- This lid closes the top of a bench chiller above its mains electronics, which reach up to z 305.
- Datum: bench level under the middle of the case front; x right, y rear, z up, in mm.
- Side walls: outer faces at x ±105, top edges at z 388, M4 threads at z 378, y 226 and 410.
- Rear wall: outer face at y 420, top edge at z 389.
- A sloping console frame ends in front at y 175.5.
- A technician takes the lid off to reach the electronics.
- Lab staff wipe it, and water may be spilt on it. A test finger must find no way in.
- It must be earthed by a lead from inside, near x 40, y 215.
- Indoor air, up to 60% humidity.
- Quantity: 1,500 a year.

Spilt water must not reach the mains parts below, so the roof has no vents and no screws. It is a shallow channel of 1 mm steel DC01, punched, folded twice and powder coated, 212.6 wide and 240 long.

Its 20 mm lips hang outside the side walls, so water drips off outside the case. They also stiffen the long edges. Four 4.5 holes in the lips meet the threads at z 378. A technician undoes four screws and lifts the cover straight up.

The bends have an inner radius of 1. That curve ends at z 388, exactly where the side walls stop, so their edges clear it. Lips 210 apart inside, as wide as the case, would just pass over bare walls. But the side walls are painted too: two coats of about 0.07 would make such a cover 0.14 too tight on each side. The lips therefore stand 210.6 apart, which gives 0.3 a side before painting and 0.16 after. The roof's underside is at z 389 and rests on the rear wall.

A bare front joint would let spilt water in: the console frame ends at y 175.5, and even a roof that starts at y 176 leaves an open slot of 0.5 above the mains parts. The front edge therefore stands back at y 180 and is fitted with a push-on edge seal, whose hollow bulb of sponge rubber stands 8 proud and is squeezed to 4.5 by the frame. The frame's rounded corners stop at y 173.2, which is 6.8 away, so a bulb 6 proud would miss them. The seal is 210 long. Under the roof, 1 of its clip is trimmed off at each end to fit between the side walls, and the bulb lies on their top edges.

One 4 mm hole takes a flush earth stud, pressed in before coating with its thread and seat masked. Paint would otherwise insulate the lead.

The model, in build123d:

```python
"""Top cover."""

from build123d import *

WIDTH, DEPTH, BOTTOM, TOP = 210, 420, 10, 390
SHOULDER = 288
SLOPE = 30
COVER_Y = 180  # leaves 4.5 for the edge seal
T = 1.2
SKIN = 1
COVER_LIP = 20
COVER_GAP = 0.3  # from each lip to its side wall, before painting
INNER = WIDTH / 2 - SKIN
M4 = 4
M4_CLEAR = 4.5
NUT_HOLE = 5.4
BASE_SCREWS = [(33, 19), (226, 19), (410, 19)]  # y, z
REAR_SCREWS = [(410, 270), (410, 330)]
FRAME_SCREWS = [(10, 32), (10, 243), (154, 359), (183, 352)]
COVER_SCREWS = [(226, 378), (410, 378)]
TOE_SCREWS = [(-40, 10), (40, 10)]  # x, y
FEET = [(x, y) for x in (-78, 78) for y in (60, 375)]
SIDE_FAN = (222, 277)
LCD_V = 148
TANK_Y = 56
TANK_D = 98
JACKET = 5
BRACKET_SCREWS = [(-52, 108), (52, 108)]
CORE_Y = 280
CORE_Z = 114
SINK_L = 250
CORE_FRONT, CORE_REAR = CORE_Y - SINK_L / 2, CORE_Y + SINK_L / 2
DUCT_TOP = 180
FAN_WALL = -62
DUCT_SCREWS, DUCT_PINS = ([(x, CORE_Y + y) for x in row for y in (-116, 116)] for row in ((-92, 92), (-50,)))
TAB_SCREWS, STAY = [(-52, 156), (93, 40)], (381, DUCT_TOP + 9)
FAN_PITCH = 105
FAN_YS = (219, 341)
GUARD_Y = TANK_Y + TANK_D / 2 + JACKET
GUARD_SCREWS = [(-76, 248), (76, 248)]
HANGING = (Align.CENTER, Align.CENTER, Align.MAX)
RIGHT, LEFT, FRONT, REAR, DOWN = (90, 90, 0), (90, -90, 0), (90, 0, 0), (-90, 0, 0), (0, 180, 0)
ON_SLOPE = Location((0, 0, SHOULDER), (SLOPE, 0, 0))


def both_sides(places, x):
    """Places on the right and left wall, z pointing outward."""
    return [Location((s * x, y, z), turn) for s, turn in ((1, RIGHT), (-1, LEFT)) for y, z in places]


def both_legs(places, out):
    """Places on the duct's front and rear leg, z pointing outward."""
    return [Location((x, y, z), turn) for y, turn in ((CORE_FRONT - out, FRONT), (CORE_REAR + out, REAR)) for x, z in places]


FANS = [Location((FAN_WALL, y, CORE_Z), LEFT) for y in FAN_YS] + [Location((INNER, *SIDE_FAN), LEFT)]
FAN_HOLES = list(GridLocations(FAN_PITCH, FAN_PITCH, 2, 2))
FAN_NUTS = [fan * at for fan in FANS[:2] for at in FAN_HOLES]
NUTS = [(sheet, at) for sheet, places in {
    "Chassis": both_sides(BASE_SCREWS + REAR_SCREWS, INNER) + [Location((*at, BOTTOM), DOWN) for at in FEET],
    "Front frame": both_sides(FRAME_SCREWS, INNER) + [Location((x, T, z), REAR) for x, z in GUARD_SCREWS + BRACKET_SCREWS]
    + [Location((*at, BOTTOM + T), DOWN) for at in TOE_SCREWS],
    "Right side": both_sides(COVER_SCREWS, WIDTH / 2)[:2],
    "Left side": both_sides(COVER_SCREWS, WIDTH / 2)[2:],
    "Duct": [Location((*at, BOTTOM + T), DOWN) for at in DUCT_SCREWS] + [Location((-INNER, *STAY), LEFT)],
    "Fan plate": both_legs(TAB_SCREWS, 0) + FAN_NUTS}.items() for at in places]
STUDS = [("Front frame", ON_SLOPE * Location((78, LCD_V, 0), DOWN), 1), ("Front frame", ON_SLOPE * Location((-78, LCD_V, 0), DOWN), 2),
         ("Front frame", Location((-62, 0, 68), REAR), 1), ("Top cover", Location((40, 215, TOP), DOWN), 1),
         ("Left side", Location((-WIDTH / 2, 135, 310), RIGHT), 1), ("Chassis", Location((-58, 52, BOTTOM)), 1),
         ("Splash guard", Location((20, GUARD_Y, 222), REAR), 1), ("Splash guard", Location((-15, GUARD_Y, 222), REAR), 2)]


def thickness(sheet):
    return SKIN if sheet in ("Right side", "Left side", "Top cover") else T


def flange(start, end, way, height, t=T):
    """A square bend of inside radius t and its leg; start to end is the outer corner."""
    edge = Vector(end) - Vector(start)
    with BuildPart() as leg:
        with BuildSketch(Plane(start, x_dir=Vector(way).cross(edge), z_dir=edge)):
            with Locations((2 * t, 2 * t)):
                Circle(2 * t)
                Circle(t, mode=Mode.SUBTRACT)
            Rectangle(2 * t, 2 * t, align=Align.MIN, mode=Mode.INTERSECT)
            with Locations((0, 2 * t)):
                Rectangle(t, height - 2 * t, align=Align.MIN)
        extrude(amount=edge.length)
    return leg.part


def holes(places, d, depth):
    with Locations(*places):
        Cylinder(d / 2, depth, align=HANGING, mode=Mode.SUBTRACT)


def clinch_holes(sheet, stands=Location()):
    for d, places in ((NUT_HOLE, [at for host, at in NUTS if host == sheet]), (M4, [at * Rotation(*DOWN) for host, at, _ in STUDS if host == sheet])):
        if places:
            holes([stands.inverse() * at for at in places], d, thickness(sheet))


half = WIDTH / 2 + COVER_GAP + SKIN
with BuildPart() as cover:
    add(flange((half, DEPTH, TOP), (half, COVER_Y, TOP), (0, 0, -1), COVER_LIP, SKIN))
    mirror(about=Plane.YZ)
    with Locations((0, (COVER_Y + DEPTH) / 2, TOP)):
        Box(2 * (half - 2 * SKIN), DEPTH - COVER_Y, SKIN, align=HANGING)
    holes(both_sides(COVER_SCREWS, half), M4_CLEAR, SKIN)
    clinch_holes("Top cover")

result = cover.part
```
